Five robot leads, the thickest 12 mm, have to get from a turret to its swinging arm without being flexed. Take the arm's pivot axis as datum and measure outward from the turret's mid-plane.

The leads leave the turret through a 39 mm hole, 59 mm behind and 237 mm below the pivot, in a pad whose face is 160 mm out. A separate flange, welded to the guide, is held on that pad by two M6 screws. They enter the arm on the pivot axis, through a 40 mm bush in a cover whose face is 144 mm out. The guide stays still while that bush turns round it. A plastic liner of 30 mm bore is pressed into each end of the guide, so that the leads don't chafe. Connectors 20 mm thick and 52 mm long must be drawn through with the leads. It's exposed to spatter and knocks; 600 a year.

If the guide ends exactly on the pivot axis, the leads in it only twist when the arm swings. So the pipe leaves the turret, turns through 90°, runs 244 mm between centres to the axis and turns back in.

Steel tube of 38.1 mm fits the bush with about 1 mm to spare all round and ends 7 mm inside the cover's face. At the turret it enters the hole by 20 mm.

The bore is 33.9 mm and both bends have a 58 mm radius. A 20 mm connector can be up to about 87 mm long and still pass such a bend, so 52 mm goes through, one connector at a time. The liners leave 30 mm, and a connector beside the 12 mm lead needs 32 mm, so that lead is drawn through last. Beside the others, of 5 and 6 mm, a connector needs 26 mm at most.

That radius is only 1.5 tube diameters, so the tube is bent over a mandrel to keep it round. The 2.1 mm wall of S235 takes knocks and spatter that would spoil a plastic hose, and it's painted after welding.

The model, in build123d:

```python
"""Cable pipe. From the J2 axis, which is its z, to the turret's pad on +x."""

import math
from build123d import *

SHOULDER_X, SHOULDER_Z = 185, 525
J2_AT = (SHOULDER_X, SHOULDER_Z)
PIPE_D, PIPE_WALL, PIPE_R, PIPE_Y, PIPE_ENDS = 38.1, 2.1, 58, 225, (137, 140)
PIPE_AT = (126, 288)
PIPE_SPAN = math.dist(J2_AT, PIPE_AT)

with BuildPart() as pipe:
    with BuildLine() as path:
        FilletPolyline((0, 0, PIPE_ENDS[0]), (0, 0, PIPE_Y), (PIPE_SPAN, 0, PIPE_Y), (PIPE_SPAN, 0, PIPE_ENDS[1]), radius=PIPE_R)
    with BuildSketch(Plane.XY.offset(PIPE_ENDS[0])):
        Circle(PIPE_D / 2)
        Circle(PIPE_D / 2 - PIPE_WALL, mode=Mode.SUBTRACT)
    sweep(path=path.wire())

result = pipe.part
```
